A three-wire lead leaves a servo case through a notch in its end wall, and a tug or a sharp bend there must not reach the solder joints. Design the piece that sits in the notch.

Measure from the wall's outside face. The wall is 0.9 mm thick. The notch is 4.8 wide at its foot, 5.1 at its open top and 2.7 high, and the next case part closes it with a flat edge. The lead passes through the middle of that height: three wires side by side, each 1.1 across, at 1.12 pitch. Inside, the edge of the circuit board begins 2.0 behind the outside face, and a screw column on each side of the notch leaves 5.9 between the two. Outside, stay within the mounting ears, which stand out 6.4.

The piece is slipped onto the lead before soldering and must come out again for repair. Temperatures run from -20 to 60 °C. Quantity: 200,000 a year.

The case itself can do the clamping if the piece is soft, so it is moulded in TPE. The neck is 3.1 mm high in a notch of 2.7, and closing the case squeezes it by 0.4 mm onto the wires. No glue or clip is needed to keep it in the case, and it lifts out when the case is open.

The pinch alone does not hold the wires, though. It squeezes the 2.0 mm of TPE above and below them by 20%, which at a modulus of about 5 MPa presses with 1 MPa on 3.3 x 0.9 mm on each side. At a friction of 0.5 that grips with some 3 N, and a tug on the lead is easily 10 N. So the wires are also glued into the slot, over the 1.9 mm through inner collar and neck, with cyanoacrylate and a primer for TPE: on 15 mm² the tug is then 0.7 MPa. This is done before soldering, in a jig that sets the piece's distance from the wires' ends. The lead is insulated in PVC, since silicone would not take the glue. The nose stays free of glue, so that the lead still bends there, and the piece lifts out together with its lead.

A collar on each side of the wall, 5.7 x 3.9 mm, is larger than the notch and passes a pull in either direction to the case. The groove between them is 1.1 mm wide for the 0.9 mm wall. The inner collar is 0.8 mm thick and stops just short of the board.

Outside, a nose tapers at 5 degrees and ends about 3 mm from the case, so the lead bends over soft material and not over the wall's edge. One flat slot, 3.34 x 1.1 mm, takes all three wires side by side, and a side core forms it.

The part in CadQuery (millimetres):

```python
"""Strain relief. X runs into the case, from 0.1 behind the wall's outside face; Z runs toward the notch's open top, from the middle of the lead."""

import cadquery as cq

RIB = 0.8
WIRE_D = 1.1
WIRE_PITCH = 1.12
RELIEF_NECK_HIGH, RELIEF_COLLAR_HIGH, RELIEF_COLLAR_END, RELIEF_NOSE_END = 2.7, 3.9, -1.3, -3
RELIEF_NECK_WIDE, RELIEF_COLLAR_WIDE, RELIEF_GROOVE = 4.8, 5.7, (-0.2, 0.9)
RELIEF_SQUEEZE = 0.4  # the case pinches the neck by this, and the neck the wires


def rounded_rect(wide, high, radius):
    return cq.Sketch().rect(wide, high).vertices().fillet(radius)


def lead_slot(x):
    return cq.Workplane("YZ", origin=(x, 0, 0)).slot2D(2 * WIRE_PITCH + WIRE_D, WIRE_D)


outside, inside = RELIEF_GROOVE
collar = rounded_rect(RELIEF_COLLAR_WIDE, RELIEF_COLLAR_HIGH, 0.5)
outer_collar = (
    cq.Workplane("YZ", origin=(RELIEF_COLLAR_END, 0, 0))
    .placeSketch(collar)
    .extrude(outside - RELIEF_COLLAR_END)
)
inner_collar = cq.Workplane("YZ", origin=(inside, 0, 0)).placeSketch(collar).extrude(RIB)
neck = (
    cq.Workplane("YZ", origin=(outside, 0, 0))
    .placeSketch(rounded_rect(RELIEF_NECK_WIDE, RELIEF_NECK_HIGH + RELIEF_SQUEEZE, 0.3))
    .extrude(inside - outside)
)
nose = (
    cq.Workplane(cq.Plane(origin=(RELIEF_COLLAR_END, 0, 0), xDir=(0, 1, 0), normal=(-1, 0, 0)))
    .placeSketch(rounded_rect(RELIEF_NECK_WIDE + 0.2, RELIEF_NECK_HIGH + 0.2, 0.6))
    .extrude(RELIEF_COLLAR_END - RELIEF_NOSE_END, taper=5)
)

result = (
    outer_collar.union(neck)
    .union(inner_collar)
    .union(nose)
    .cut(lead_slot(RELIEF_NOSE_END).extrude(inside + RIB - RELIEF_NOSE_END))  # the wires are glued into it through neck and inner collar
)
```
